In a small cabinet transformer, a fine-wire mains winding lies under the 24 V winding. This part fills the space between the mains winding and a flange of the coil former, and at the front it anchors the winding's two ends.

Datum: coil axis, x right and y up, seen from the front.

- Seat: film, 37.0 × 46.4 mm, corner radius 4.8 mm.
- Flanges: 39 mm apart, 56.4 × 81.4 mm or larger, in one piece with the tube.
- Mains winding: 44.0 × 55.9 mm outside, corner radius 8.6 mm; 812 turns in ten layers, wire up to 0.334 mm.
- Over it: 0.3 mm film from flange to flange, then the 24 V winding, starting 4.2 mm from each flange.
- Creepage between the windings: at least 9 mm; test 3 kV.
- Leads, the winding's own wire in loose 1.3 mm sleeves (bore 0.5 mm), above the coil: start on the seat at x −3.5, finish flush with the winding's top at x 6.5.
- 95 °C, after varnishing and baking.
- Two per transformer, 100,000 a year.

The width has to give creepage without taking the room of the turns. The path from mains to 24 V runs out along this part, round the film's edge and back 4.2 mm. For 9 mm the part must be at least 9 − 0.3 − 4.2 = 4.5 mm wide. Ten layers need 82 turns each, or 82 × 0.334 = 27.4 mm, which leaves at most 5.8 mm at each flange. I take 5.6 mm, for 10.1 mm of creepage.

A closed ring could not pass the flanges, so the part is adhesive margin tape, wound in place. It builds up level with the winding, 3.5 mm at the sides and 4.7 mm above and below, so the film over both lies flat.

Two beds, 1.3 mm wide and deep, cross the full width. The start's bed opens inward and the finish's outward, so neither sleeve makes a bump. The adhesive holds the sleeves but not the fine wire, which can slide in their 0.5 mm bore, so a pull on it reaches the winding. The bare wire must therefore be taped down too, with a strip about 10 mm long where it enters each sleeve, and the lead left slack up to its terminal. The rear margin has the same shape, with its beds empty.

The part in OpenSCAD (millimetres):

```openscad
// Outer margin.

$fn = 96;

CORE_W = 85.8;
LEG = CORE_W / 6;
TONGUE = 2 * LEG;
STACK = 35;
TONGUE_PLAY = 0.4;
STACK_PLAY = 0.6;
BORE_R = 0.5;
SIDE_WALL = 1.1;
CROWN_WALL = 1.5;
BORE_W = TONGUE + TONGUE_PLAY;
BORE_H = STACK + STACK_PLAY;
TUBE_W = BORE_W + 2 * SIDE_WALL;
TUBE_H = BORE_H + 2 * CROWN_WALL;
TUBE_R = BORE_R + SIDE_WALL;
PRIMARY_ENAMEL = 0.334;
PRIMARY_SLEEVE = 1.3;
BULGE = 1.35;  // the turns stand further out above and below the core
CORNER_GROWTH = 1.1;
OUTER_MARGIN = 5.6;
INNER_LAYERS = 8;  // another mains winding, under the film that this part sits on
OUTER_LAYERS = 10;  // the winding beside this part, with room for 83 turns in each; even, so both ends lie at the front
FILM = 0.1;
BOW = 1.05;  // the layers count as not nested, and as bowed by 5%
INNER_BUILD = round(10 * BOW * INNER_LAYERS * PRIMARY_ENAMEL) / 10;
OUTER_BUILD = round(10 * BOW * OUTER_LAYERS * PRIMARY_ENAMEL) / 10;
OUTER_AT = INNER_BUILD + FILM;
BARRIER_AT = OUTER_AT + OUTER_BUILD;
LEAD_INNER_X = 3.5;
LEAD_OUTER_X = 6.5;
ENDS = [
    [-LEAD_INNER_X, OUTER_AT, PRIMARY_SLEEVE],   // start
    [LEAD_OUTER_X, BARRIER_AT, PRIMARY_SLEEVE],  // finish
];

// Width, height and corner radius of a turn that lies so far out from the tube
function turn(build) = [
    TUBE_W + 2 * build,
    TUBE_H + 2 * BULGE * build,
    TUBE_R + CORNER_GROWTH * build
];

module turn_outline(build) {
    t = turn(build);
    offset(r = t[2])
        square([t[0] - 2 * t[2], t[1] - 2 * t[2]], center = true);
}

module layer(start, build, length) {
    linear_extrude(length, center = true)
        difference() {
            turn_outline(start + build);
            turn_outline(start);
        }
}

module sleeve_slot(sleeve) {
    hull()
        for (side = [-1, 1])
            translate([0, side * sleeve / 2])
                circle(d = sleeve);
}

// Tape that keeps a winding off the flange and beds its two sleeved ends; the rear one is drawn alike
module tape(start, build, width, ends) {
    difference() {
        layer(start, build, width);
        linear_extrude(2 * width, center = true)
            for (end = ends)
                translate([end[0], turn(end[1])[1] / 2])
                    sleeve_slot(end[2]);
    }
}

tape(OUTER_AT, OUTER_BUILD, OUTER_MARGIN, ENDS);
```
